One of two pins in a thermocouple feedthrough that, besides carrying a negative type K leg, keep a ceramic spacer from sliding along the bundle. Heights are from the chamber tip.

- The air tip is at 133.5, level with the other pins. Both ends take 1.42 sockets; the chamber end needs 15 clear.
- It is sealed and held in a 1.5 bore from 117.2 to 118.8, and slides in a 1.7 hole from 108.5 up to there.
- The spacer lies between 21.5 and 23, with a 1.55 hole for this pin. It is threaded on from the chamber end after the pin is fixed, and must not be clamped.
- Neighbouring pins are 4.86 away on either side along a 12.7 circle, so tools reach in only from outside.
- A temperature difference between the ends must add no error.
- Ultra-high vacuum, 450 °C, no loose hardware.
- 800 a year.

To add no false voltage the pin is type KN wire, the thermocouple's own negative alloy, in one piece. It is straightened, cut to 133.5 with round ends, and ground to 1.42.

The stop for the spacer has to appear after threading, and anything added could come loose in the vacuum. So the pin itself is crimped, once on each side. Each crimp squeezes it to 0.8 thick over a length of 1.5. The metal spreads to 2.15 wide, since the section keeps its area, and that is 0.6 more than the hole.

The flats lie radially, so pliers can come in from outside the bundle. Each crimp stays 0.25 from the spacer, which keeps the jaws off the ceramic and lets it float. The lower crimp starts at 19.75, which leaves the socket its length.

The part in build123d (millimetres):

```python
"""Negative pin."""

from math import pi
from build123d import *

PIN_D = 1.42  # for the 0.056 inch sockets of five-pair thermocouple plugs; ordinary size 16 sockets are too wide
PIN_L = 133.5
SPACER_T = 1.5
SPACER_FROM_END = 21.5
CRIMP_T, CRIMP_L, CRIMP_GAP = 0.8, 1.5, 0.25  # the jaws stay clear of the ceramic
CRIMP_W = CRIMP_T + pi * (PIN_D**2 - CRIMP_T**2) / 4 / CRIMP_T  # keeps the wire's section
UP = (Align.CENTER, Align.CENTER, Align.MIN)


def make_positive_pin():
    with BuildPart() as pin:
        with BuildSketch(Plane.XZ):
            with Locations((0, PIN_L / 2)):
                SlotOverall(PIN_L, PIN_D, rotation=90)
            split(bisect_by=Plane.YZ)
        revolve(axis=Axis.Z)
    return pin.part


def make_plain_negative_pin():
    return make_positive_pin()


with BuildPart() as pin:
    add(make_plain_negative_pin())
    for z in (SPACER_FROM_END - CRIMP_GAP - CRIMP_L, SPACER_FROM_END + SPACER_T + CRIMP_GAP):
        with Locations((0, 0, z)):
            Cylinder(PIN_D, CRIMP_L, align=UP, mode=Mode.SUBTRACT)
        with BuildSketch(Plane.XY.offset(z)):
            SlotOverall(CRIMP_W, CRIMP_T)
        extrude(amount=CRIMP_L)

result = pin.part
```
